The front wheel of a rubber track is moved to tension it. Its fixed axle is held at each end by a block that slides along a 6 mm rail. The same block serves both ends.

From the axle's centre, aft along the rail, and from the rail's face:
- Rail slot 20 high, from 35 to 143 aft, on the axle's level. Travel: 12 forward, 18 aft.
- Axle end: 19.9 diameter, 2.5 long, with an M8 thread. Its shoulder stands 9.2 from the rail.
- A cross yoke lies against the block 135 aft, with an M8 screw 13 from the rail.
- Load: 412 N along the rail, from the axle to the yoke.
- Wet, muddy, outdoors; moved only to set the track.

80 a year.

A long tongue in the rail's slot guides the block and keeps it from turning. The slot is 108 mm long and the travel 30, so the tongue can be 78 mm. It is 19.8 high for 0.2 play, 5.5 deep so that it stays within the 6 mm rail, and chamfered 1.5 to find the slot.

The arm is 32 x 9 mm. With 0.2 mm of play at the rail, it meets the axle's shoulder. The yoke's screw lies 8.3 mm off the arm's middle, so 412 N gives 412 / (32 x 9) + 412 x 8.3 / 432 = 9 MPa. Aluminium 6061 is ample, and it doesn't rust in the mud.

A socket 20 mm wide and 3 deep takes the axle's end. The M8 screw is countersunk from the rail side, so nothing drags on the rail.

At the yoke the arm thickens to 22 mm, to put metal round the M8 thread. The block is milled from bar, and being symmetrical about its length it fits either end.

The model, in build123d:

```python
"""Slide block. x runs aft from the axle, z away from the rail; z = 0 is the block's own face, 0.2 off the rail's."""

from build123d import *

ON = (Align.CENTER, Align.CENTER, Align.MIN)
CUT = Mode.SUBTRACT
CLEAR = {2.5: 2.9, 3: 3.4, 4: 4.5, 5: 5.5, 6: 6.6, 8: 9, 10: 11}  # clearance holes, ISO 273 medium
SINK = {3: 6.7, 6: 13.6, 8: 17.9}  # countersinks for ISO 10642
LEAD_IN = 1.5
BLOCK_THICK, BLOCK_HIGH, BLOCK_LONG, BLOCK_LUG, BLOCK_LUG_THICK, BLOCK_PLAY = 9, 32, 135, 20, 22, 0.2
BLOCK_SOCKET, BLOCK_SOCKET_DEEP = 20, 3
SLOT_HIGH, TONGUE_FROM, TONGUE_TO, TONGUE_DEEP = 20, 47, 125, 5.5
YOKE_BOLT = 13


def disc(diameter, *spots):
    with BuildSketch(mode=Mode.PRIVATE) as discs:
        with Locations(*(spots or [(0, 0)])):
            Circle(diameter / 2)
    return discs.sketch


def across(x):
    """The plane square to the block's length at x; its own axes are y and z."""
    return Plane.YZ.offset(x)


def level(z):
    return Plane.XY.offset(z)


with BuildPart() as block:
    with BuildSketch():
        Circle(BLOCK_HIGH / 2)
        Rectangle(BLOCK_LONG, BLOCK_HIGH, align=(Align.MIN, Align.CENTER))
    extrude(amount=BLOCK_THICK)
    with Locations((BLOCK_LONG - BLOCK_LUG / 2, 0)):
        Box(BLOCK_LUG, BLOCK_HIGH, BLOCK_LUG_THICK, align=ON)
    with BuildSketch():
        with Locations(((TONGUE_FROM + TONGUE_TO) / 2, 0)):
            SlotOverall(TONGUE_TO - TONGUE_FROM, SLOT_HIGH - BLOCK_PLAY)
    extrude(amount=-TONGUE_DEEP)
    chamfer(block.edges().group_by(Axis.Z)[0], LEAD_IN)
    extrude(level(BLOCK_THICK) * disc(BLOCK_SOCKET), amount=-BLOCK_SOCKET_DEEP, mode=CUT)
    with Locations(Location((0, 0, 0), (180, 0, 0))):
        CounterSinkHole(CLEAR[8] / 2, SINK[8] / 2, counter_sink_angle=90)
    extrude(across(BLOCK_LONG) * disc(8, (0, YOKE_BOLT - BLOCK_PLAY)), amount=-BLOCK_LUG, mode=CUT)

result = block.part
```
